A robot's forearm is a casting open on one side. This piece closes it and carries one end of the wrist's pivot.

Positions are (across, back from the pitch axis); heights count outward from the forearm's open face.
- Forearm: M4 threads at (34, 167), (−26, 151) and (±28, 78); 3 mm pins at (0, 72.3) and (33, 175).
- Forearm root: M4 threads at (±11, 174) and (±20, 174).
- Pivot hub on the axis: 34 mm spigot, 3 mm long, and four M3 threads on a 47 mm circle.
- A belt runs from the pivot to a motor at (0, 98), 7 to 13 mm high. That motor, on a 72 × 41 mm plate, must come out through this piece.
- A cover seats at 12 mm, on six M3 screws.
- The forearm rolls on a reducer behind the root. The reducer's case, 64 mm across, ends 182.5 mm back; its axis lies 31 mm below the open face, so it reaches 1 mm above that face. This piece must turn past it.
- Load at the pivot: 650 N.
- 1,200 a year.

The belt starts 7 mm up and the cover seats at 12, so the piece is a shallow tray: a 5 mm floor with a rim rising to 12 mm. The rim stiffens the floor and takes the cover, with six bosses for its screws.

Tray, bosses and outline come straight from a sand mould in A356, without a core. Both sides are milled where parts seat, and the casting is painted.

Floor, rim and bosses meet at a radius of at least 2 mm. With only 0.6 mm between floor and rim, and none at the bosses, the sand would crumble and the metal could tear. The rounding reaches under the screw heads nearest the rim, so the heads sit in seats milled 0.5 mm into the floor: 7.5 mm wide for the eight M4 screws, and 6.5 mm for the hub's four M3 screws.

A window, 74 mm at its widest, lets the motor out on its plate without opening the forearm. It removes much of the floor, so the rim carries the load past it.

At the wrist end, the outline follows the pivot at about 30 mm radius. The floor there is bored to 34 mm for the hub, with four screw holes round it. Two pin holes set that bore in line with the forearm's own; eight M4 screws then clamp the plate to forearm and root.

The model, in build123d:

```python
"""Forearm plate. The pitch axis runs along y through x = 0, z = 250, and "back" is toward lower z.
The forearm's open face is at y = -31, and heights count from there toward -y."""

import functools
import math
from typing import NamedTuple
from build123d import *

FOREARM = 250
CENTRE = (0, 0)
J5_AT = (0, FOREARM)
DRAFT, POCKET_DRAFT = 1, 2  # degrees, on the castings
LEAD_IN = 0.5
SPOT_FACE = 0.5
CAST_ROUND = 2  # least radius of the tray's inner corners, for the sand
DOWEL_GRIP = 0.02
BEARING_GRIP = 0.01
WARM_GRIP = 0.025  # of bearing seats over 50 mm; this plate has none
PITCH = {2.5: 0.45, 3: 0.5, 4: 0.7, 5: 0.8, 6: 1, 8: 1.25}
TAP_DRILL = {2.5: 2.05, 3: 2.5, 4: 3.3, 5: 4.2, 6: 5, 8: 6.8}
CLEAR = {2.5: 2.9, 3: 3.4, 4: 4.5, 5: 5.5, 6: 6.6}
CUT, KEEP = Mode.SUBTRACT, Mode.INTERSECT


def point(side, level, a, b):
    """The point at that level along the side's axis; a and b are the other two coordinates, in order."""
    return Vector(*{"X": (level, a, b), "Y": (a, level, b), "Z": (a, b, level)}[side[-1]])


def sign(side):
    return -1 if side[0] == "-" else 1


def normal(side):
    return point(side, sign(side), 0, 0)


def polar(radius, angle, at=CENTRE):
    return at[0] + radius * math.cos(math.radians(angle)), at[1] + radius * math.sin(math.radians(angle))


def bolt_circle(d, count, first=0.0, at=CENTRE):
    return [polar(d / 2, first + 360 * k / count, at) for k in range(count)]


def both(*spots):
    """The spots and their mirror images."""
    return [(way * a, b) for a, b in spots for way in (1, -1)]


def frame(side, level, at=CENTRE, turn=0.0):
    """A place on that side, with z out of the face and x turned by so many degrees."""
    return Plane(point(side, level, *at), point(side, 0, *polar(1, turn)), normal(side)).location


def lobes(*circles):
    """An outline that runs anticlockwise round circles (a, b, radius); a negative radius is a hollow."""
    return lambda inset=0.0: [(a, b, r - inset) for a, b, r in circles]


def corners(*points):
    """An outline through anticlockwise corners (a, b, fillet radius)."""
    def circles(inset=0.0):
        out = []
        for k, (a, b, r) in enumerate(points):
            here = Vector(a, b)
            come, go = (here - Vector(*points[k - 1][:2])).normalized(), (Vector(*points[(k + 1) % len(points)][:2]) - here).normalized()
            inward = Vector(-come.Y - go.Y, come.X + go.X) / (1 + come.dot(go))
            radius = r and (max(r - inset, 0.8) if come.cross(go).Z > 0 else -max(r + inset, 0.8))
            centre = here + inward * (inset + radius)
            out.append((centre.X, centre.Y, radius))
        return out
    return circles


def oblong(a0, a1, b0, b1, r=0.0):
    return corners((a0, b0, r), (a1, b0, r), (a1, b1, r), (a0, b1, r))


def slot(start, end, r):
    return lobes((*start, r), (*end, r))


def arcs(circles):
    """Start, middle and end of the arc that the outline takes on each circle."""
    ways = [math.degrees(math.atan2(q[1] - p[1], q[0] - p[0]) - math.acos((p[2] - q[2]) / math.dist(p[:2], q[:2]))) for p, q in zip(circles, circles[1:] + circles[:1])]
    out = []
    for k, (a, b, r) in enumerate(circles):
        sweep = (ways[k] - ways[k - 1]) % 360 - (360 if r < 0 else 0)
        out.append([polar(r, ways[k - 1] + share * sweep, (a, b)) for share in (0, 0.5, 1)])
    return out


def sketch(side, level, outline, inset=0.0):
    bends = [[point(side, level, *spot) for spot in arc] for arc in arcs(outline(inset))]
    lines = []
    for (start, middle, end), following in zip(bends, bends[1:] + bends[:1]):
        if (end - start).length > 1e-6:
            lines.append(Edge.make_three_point_arc(start, middle, end))
        lines.append(Edge.make_line(end, following[0]))
    return Face(Wire(lines))


def prism(side, outline, start, end, inset=0.0, mode=Mode.ADD):
    return extrude(sketch(side, start, outline, inset), abs(end - start), dir=point(side, end - start, 0, 0).normalized(), mode=mode)


def taper(length, angle=DRAFT):
    return abs(length) * math.tan(math.radians(angle))


def drafted(side, outline, root, tip, inset=0.0, angle=DRAFT, mode=Mode.ADD):
    """The outline is true at the tip and grows toward the root."""
    return loft([sketch(side, root, outline, inset - taper(tip - root, angle)), sketch(side, tip, outline, inset)], ruled=True, mode=mode)


def chamfered(profile):
    """(radius, z) points of a turned profile whose corners are (diameter, z) or (diameter, z, chamfer)."""
    spots, out = [Vector(d / 2, z) for d, z, *_ in profile], []
    for k, corner in enumerate(profile):
        near = (spots[k - 1], spots[(k + 1) % len(spots)])
        out += [spots[k] + (other - spots[k]).normalized() * corner[2] for other in near] if corner[2:] else [spots[k]]
    return [(spot.X, spot.Y) for spot in out]


def half_section(profile):
    return Face(Wire.make_polygon([(r, 0, z) for r, z in chamfered(profile)]))


class Holes(NamedTuple):
    """Like holes that open on one face. kind: drill, countersink, tap, ream, seat (a bored fit with a lead-in) or recess (milled)."""
    side: str
    level: float
    spots: list
    d: float
    depth: float
    kind: str = "drill"
    through: bool = False
    sink: tuple = ()  # counterbore: diameter, depth
    on: Location = Location()  # a slanted face
    tight: bool = False  # a dowel or bearing is pressed in

    def places(self, above=0.0):
        return [self.on * frame(self.side, self.level + sign(self.side) * above, spot) for spot in self.spots]

    @property
    def size(self):
        return self.d - self.tight * (DOWEL_GRIP if self.kind == "ream" else WARM_GRIP if self.d > 50 else BEARING_GRIP)

    @property
    def drill_d(self):
        return {"tap": TAP_DRILL.get(self.d), "ream": self.d - 0.2}.get(self.kind, self.d)

    @property
    def drill_depth(self):
        return self.depth + (0 if self.through else {"tap": 2 * PITCH.get(self.d, 0), "ream": 0.8}.get(self.kind, 0))

    def profile(self):
        mouth = [(self.size, 0)]
        if self.sink:
            mouth = [(self.sink[0], 0), (self.sink[0], -self.sink[1]), (self.size, -self.sink[1])]
        elif self.kind == "seat":
            mouth = [(self.size + 2 * LEAD_IN, 0), (self.size, -LEAD_IN)]
        elif self.kind == "countersink":
            mouth = [(2 * self.d, 0), (self.d, -self.d / 2)]
        run_out = [(self.drill_d, -self.depth), (self.drill_d, -self.drill_depth)] if self.drill_depth > self.depth else []
        return [(0, 0), *mouth, (self.size, -self.depth), *run_out, (0, -self.drill_depth)]

    def threads(self):
        return [thread(False, self.d, PITCH[self.d], a.position, b.position) for a, b in zip(self.places(), self.places(-self.depth))]


def thread(male, d, pitch, start, end):
    return {"male": male, "d": d, "pitch": pitch, "from": list(start), "to": list(end)}


def passing(holes, thickness):
    """The holes of the piece, so thick, that these threads or dowels hold."""
    plain = {"d": CLEAR[holes.d], "kind": "drill"} if holes.kind == "tap" else {"tight": False}
    return holes._replace(level=holes.level + sign(holes.side) * thickness, depth=thickness, through=True, **plain)


def seated(holes, d):
    """The holes with seats for their screws' heads, milled down through the rounding beside the rim."""
    return holes._replace(level=holes.level + sign(holes.side) * CAST_ROUND, depth=holes.depth + CAST_ROUND, sink=(d, CAST_ROUND + SPOT_FACE))


def drill(*groups):
    for holes in groups:
        cutter = Solid.revolve(half_section(holes.profile()), 360, Axis.Z)
        add([place * cutter for place in holes.places()], mode=CUT)


FLAT_MOUNT = Holes("-Z", 0, bolt_circle(47, 4, 45), 3, 7, "tap")


def shifted(spots, by):
    return [(a + by[0], b + by[1]) for a, b in spots]


SEAM = 82
RIM = 4


def rim_screws(side, screws, size=4, seam=SEAM):
    return Holes(side, sign(side) * seam, [screw[:2] for screw in screws], size, 2 * size + 0.8, "tap")


def tab(screw, radius):
    """A screw's notch, which runs out to the rim."""
    return slot(screw[:2], polar(16, screw[2], screw[:2]), radius)


def tray(side, outline, floor, seam, rim=RIM, root=CAST_ROUND):
    """The pocket under a side cover. Its outline runs round the bosses of the cover's screws."""
    way = sign(side)
    with BuildPart() as pocket:
        drafted(side, outline, way * (seam + 3), way * floor, rim + taper(seam - floor, POCKET_DRAFT), POCKET_DRAFT)
        fillet(pocket.faces().sort_by(Axis.Y)[way // 2].edges(), root)
    return pocket.part


FORE_ROOT = 68
WRIST_FORK = 31
FORE_SEAM = 43
FORE_CHEEK = 5
FORE_SIDE = lobes((37, FORE_ROOT + 6, 6), (28, 168, 15), (180.5, 232, -150), (*J5_AT, 30.5), (-180.5, 232, -150), (-28, 168, 15), (-23, 141, 20), (-74, 102, -40), (-29, FORE_ROOT + 5, 5))
FORE_SCREWS = [(0, FOREARM + 26.5, 90), (26.5, 236, 0), (-26.5, 236, 180), (38, 173, 10), (-38, 173, 170), (0, FORE_ROOT + 4, 270)]
# The tray's outline, before the rim's width is taken off: that makes each 0.3 hollow a screw's boss of 3.6, and leaves the corners of 6 over CAST_ROUND
FORE_FLANK = [(37, 166.75, 6), (38, 173, -0.3), (34.1, 178, 6), (180.5, 232, -150), (24.5, 230, 6), (26.5, 236, -0.3), (24.5, 242, 6), (*J5_AT, 30.5), (5.75, 273.85, 6)]
FORE_TRAY = lobes((37, FORE_ROOT + 6, 6), *FORE_FLANK, (0, FOREARM + 26.5, -0.3), *[(-x, z, r) for x, z, r in FORE_FLANK[::-1]], (-23, 141, 20), (-74, 102, -40),
                  (-28, FORE_ROOT + 6, 6), (-6, FORE_ROOT + 6, 6), (0, FORE_ROOT + 4, -0.3), (6, FORE_ROOT + 6, 6))
PLATE_WINDOW = corners((-21, 88, 3), (37.2, 88, 3), (37.2, 164, 4), (22.5, 164, 3), (22.5, 173.5, 3), (-22.5, 173.5, 3), (-22.5, 164, 3), (-37.2, 164, 4), (-37.2, 140, 6), (-21, 106, 6))  # lets the belt's motor out
HUB_PILOT = 34
ROOT_SCREWS = {side: Holes(side, sign(side) * WRIST_FORK, both((20, 76), (11, 76)), 4, 6.6, "tap") for side in ("-Y", "+Y")}
ROOT_BOLTS = {side: seated(passing(threads, FORE_CHEEK), 7.5) for side, threads in ROOT_SCREWS.items()}
PLATE_SCREWS = Holes("-Y", -WRIST_FORK, [(34, 83), (-26, 99), (28, 172), (-28, 172)], 4, 8.2, "tap")
PLATE_DOWELS = Holes("-Y", -WRIST_FORK, [(0, 177.7), (33, 75)], 3, 5.5, "ream", tight=True)
PLATE_HOLES = [seated(passing(PLATE_SCREWS, FORE_CHEEK), 7.5), passing(PLATE_DOWELS, FORE_CHEEK)]
CASE_RELIEF, CASE_RELIEF_D, CASE_RELIEF_DEPTH = both((12, FORE_ROOT - 4)), 10, 2  # milled into the plate's cast edge, where it passes the roll reducer's case


def hub_seat(side):
    level = sign(side) * (WRIST_FORK + FORE_CHEEK)
    return [Holes(side, level, [J5_AT], HUB_PILOT, FORE_CHEEK, "seat", True), seated(Holes(side, level, shifted(FLAT_MOUNT.spots, J5_AT), CLEAR[3], FORE_CHEEK, through=True), 6.5)]


def fore_tray(side):
    return tray(side, FORE_TRAY, WRIST_FORK + FORE_CHEEK, FORE_SEAM, 3.3)


@functools.cache
def forearm_plate_skin():
    with BuildPart() as plate:
        drafted("Y", FORE_SIDE, -WRIST_FORK, -FORE_SEAM)
        add(fore_tray("-Y"), mode=CUT)
        drafted("Y", PLATE_WINDOW, -WRIST_FORK - FORE_CHEEK, -WRIST_FORK, angle=POCKET_DRAFT, mode=CUT)
    return plate.part


class Cover(NamedTuple):
    """A shell that stands on a link's face. form(wall) is its outside, or with a wall its inside."""
    side: str
    seam: float
    form: object
    wall: float
    screws: list
    size: float
    seat: float  # thickness under a screw's head
    holes: tuple = ()
    root: float = 0  # fillet round the screws' bosses

    @property
    def threads(self):
        return rim_screws(self.side, self.screws, self.size, self.seam)

    def solid(self, wall=0.0):
        way, notch = sign(self.side), 1.25 * self.size
        with BuildPart() as notches:
            for screw in self.screws:
                drafted(self.side, tab(screw, notch + 0.8 * wall), way * (self.seam + 40), way * (self.seam + (0 if wall else self.seat)), angle=2)
        with BuildPart() as shape:
            add(self.form(wall))
            add(notches.part, mode=CUT)
            if wall and self.root:
                fillet([edge for edge in shape.edges(Select.NEW) if edge.center().dot(normal(self.side)) > self.seam + 0.1], self.root)
        return shape.part


def forearm_cover_form(wall):
    foot = corners((-32.5, 69.5, 4), (41.5, 69.5, 5), (41.5, 171, 4), (37, 181, 4), (-37, 181, 4), (-41.5, 171, 4), (-41.5, 140, 8), (-32.5, 105, 8))
    top = corners((-28, 70.5, 4), (31, 70.5, 5), (31, 161, 4), (28, 166, 4), (-28, 166, 4), (-31, 161, 4), (-31, 140, 8), (-28, 105, 8))
    face, step = wall - FORE_SEAM - 5, 181 - wall
    blend = corners((face + 0.1, step + 9, 0), (face, step, 24), (face - 4.3, step - 8, 0), (face + 1, step - 8, 0), (face + 1, step + 9, 0))
    with BuildPart() as hollow:  # the step runs out into the fork's cheek
        prism("X", blend, -40, 40)
        drafted("Y", oblong(-31, 31, 160, 200), face + 1, face - 5, wall, 35, KEEP)
    with BuildPart() as form:
        drafted("Y", FORE_SIDE, -FORE_SEAM, -FORE_SEAM - 5 + wall, 0.1 + wall)
        loft([sketch("Y", -FORE_SEAM - 5 + wall, foot, wall), sketch("Y", -FORE_SEAM - 13.5 + wall, top, 0.7 * wall)], ruled=True)
        fillet(form.faces().sort_by(Axis.Y)[0].edges(), 3 - wall)
        add(hollow.part)
    return form.part


FOREARM_COVER = Cover("-Y", FORE_SEAM, forearm_cover_form, 2, FORE_SCREWS, 3, 2.4)

with BuildPart() as plate:
    add(forearm_plate_skin())
    prism("Y", slot(*CASE_RELIEF, CASE_RELIEF_D / 2), -WRIST_FORK, -WRIST_FORK - CASE_RELIEF_DEPTH, mode=CUT)
    drill(*hub_seat("-Y"), *PLATE_HOLES, ROOT_BOLTS["-Y"], FOREARM_COVER.threads)

result = plate.part
```
